Fitters will take this lid off to reach a servo motor's resolver and plugs, then put it back on a machine that is hosed down daily. It must seal to IP65 every time.

It closes the end of a square aluminium housing, which tapers from 73 mm to 71.7 mm at the joint. With the joint face as z = 0 and the outside toward plus z, the housing offers a 66 mm bore, 5 mm deep with a 0.5 mm chamfer at its mouth, and four M3 threads, 7.5 mm deep, at x = ±31 and y = ±20 mm. Lead loops and the end of the turning shaft stand out to z = 7.5 mm. The unit may grow to z = 50 mm here. No load but knocks and the water jet. 1,500 a year.

The lid must clear 7.5 mm of wiring and survive knocks, so it is a shallow aluminium cap: A356, gravity die cast, with only the spigot, the joint face and the screw holes machined.

It is 12 mm high with a 4 mm end wall, which puts the inner floor at 8 mm, just above the lead loops. At the joint it measures 72 mm square, nearly flush with the housing's 71.7 mm edge. The sides taper by 1 degree to leave the die, and the rear edge is rounded to R1.5.

Sealing is on the spigot, 4.8 mm long and 0.04 mm under the bore, with a groove for a 1.5 mm O-ring. The seal then doesn't depend on how hard a fitter tightens the screws. The four M3 heads sit in 6 mm counterbores, 5.5 mm above the joint, so a 12 mm screw gets 6.5 mm of thread.

The part in build123d (millimetres):

```python
"""Rear cover."""

import math
from build123d import *

DRAFT = 1  # degrees, outside of castings
POCKET_DRAFT = 2
LEAD = 0.5  # lead-in chamfers
SLIP = 0.04
SPIGOT_L = 4.8
O_GROOVE_W = 2
O_GROOVE_DEPTH = 1.2
O_GROOVE_AT = 1.5
CLEAR = {3: 3.4, 4: 4.5, 5: 5.5}  # ISO 273 medium
CORNER_R = 2
MOTOR, MOTOR_CORNER = 73, 7.5
STATOR_D = 66
ROOM_R = 1.5
COVER_L, COVER_R = 12, 1.5
COVER_WALL, COVER_ROOM_D, COVER_SCREW_X, COVER_SCREW_Y, COVER_SEAT, COVER_BORE = 4, 58, 31, 20, 5.5, 6
COVER_SPIGOT = (-SPIGOT_L, [(STATOR_D - SLIP, 0, LEAD)])


def tan(degrees):
    return math.tan(math.radians(degrees))


def corners(x, y=None):
    return [(a * x, b * (y or x)) for a, b in ((1, 1), (-1, 1), (-1, -1), (1, -1))]


COVER_HOLES = corners(COVER_SCREW_X, COVER_SCREW_Y)


def stepped(outline, inside=False):
    """The (radius, z) corners of a turned outline."""
    z, steps = outline
    points, way = [], 1 if inside else -1
    for d, to, *leads in steps:
        first, last = (*leads, 0, 0)[:2]
        for point in ((d / 2 + way * first, z), (d / 2, z + first), (d / 2, to - last), (d / 2 + way * last, to)):
            if not points or math.dist(point, points[-1]) > 1e-6:
                points.append(point)
        z = to
    return points


def section(*points):
    """A closed half section, to be revolved about z."""
    with BuildSketch(Plane.XZ) as sketch:
        with BuildLine():
            Polyline(*points, close=True)
        make_face()
    return sketch.sketch


def outside(outline):
    points = stepped(outline)
    return section((0, points[0][1]), *points, (0, points[-1][1]))


def groove(floor, mouth, start, end):
    mouth += math.copysign(0.1, mouth - floor)
    return section((floor / 2, start), (mouth / 2, start), (mouth / 2, end), (floor / 2, end))


def o_groove(bore, face, way):
    """The O-ring groove of a spigot that stands out from a joint face, toward way."""
    return (bore - 2 * O_GROOVE_DEPTH, bore, *sorted((face + way * O_GROOVE_AT, face + way * (O_GROOVE_AT + O_GROOVE_W))))


def square(width, corner, z=0, draft=0):
    """A square with bevelled corners; with draft its sides lean in from the parting at y = 0."""
    half = width / 2
    side = half - (half - corner) * tan(draft)
    upper = [(side, half - corner), (side - corner, half), (corner - side, half), (-side, half - corner)]
    with BuildSketch(Plane.XY.offset(z)) as sketch:
        Polygon(*[(half, 0)] * bool(draft), *upper, *[(-half, 0)] * bool(draft), *[(-x, -y) for x, y in upper], align=None)
        fillet(sketch.vertices().filter_by(lambda v: abs(v.Y) > 1), CORNER_R)
    return sketch.sketch


def drafted_square(width, start, end):
    """A bevelled square block that is width wide at z = 0 and narrows to the rear."""
    with BuildPart() as block:
        extrude(square(width - 2 * start * tan(DRAFT), MOTOR_CORNER, start), amount=end - start, taper=DRAFT)
    return block.part


def cover_body(start):
    with BuildPart() as body:
        add(drafted_square(MOTOR - 1, start, COVER_L))
        fillet(body.faces().sort_by(Axis.Z)[-1].edges(), COVER_R)
    return body.part


def cover_room(start):
    floor = COVER_L - COVER_WALL
    with BuildSketch(Plane.XZ) as sketch:
        Polygon((0, start), (COVER_ROOM_D / 2 + (floor - start) * tan(POCKET_DRAFT), start), (COVER_ROOM_D / 2, floor), (0, floor), align=None)
        fillet(sketch.vertices().group_by(Axis.Y)[-1].sort_by(Axis.X)[-1], 2 * ROOM_R)
    return sketch.sketch


with BuildPart() as cover:
    add(cover_body(0))
    revolve(outside(COVER_SPIGOT), Axis.Z)
    revolve(groove(*o_groove(STATOR_D, 0, -1)), Axis.Z, mode=Mode.SUBTRACT)
    revolve(cover_room(-SPIGOT_L), Axis.Z, mode=Mode.SUBTRACT)
    with Locations(*[(x, y, COVER_L) for x, y in COVER_HOLES]):
        CounterBoreHole(CLEAR[3] / 2, COVER_BORE / 2, COVER_L - COVER_SEAT, COVER_L)

result = cover.part
```
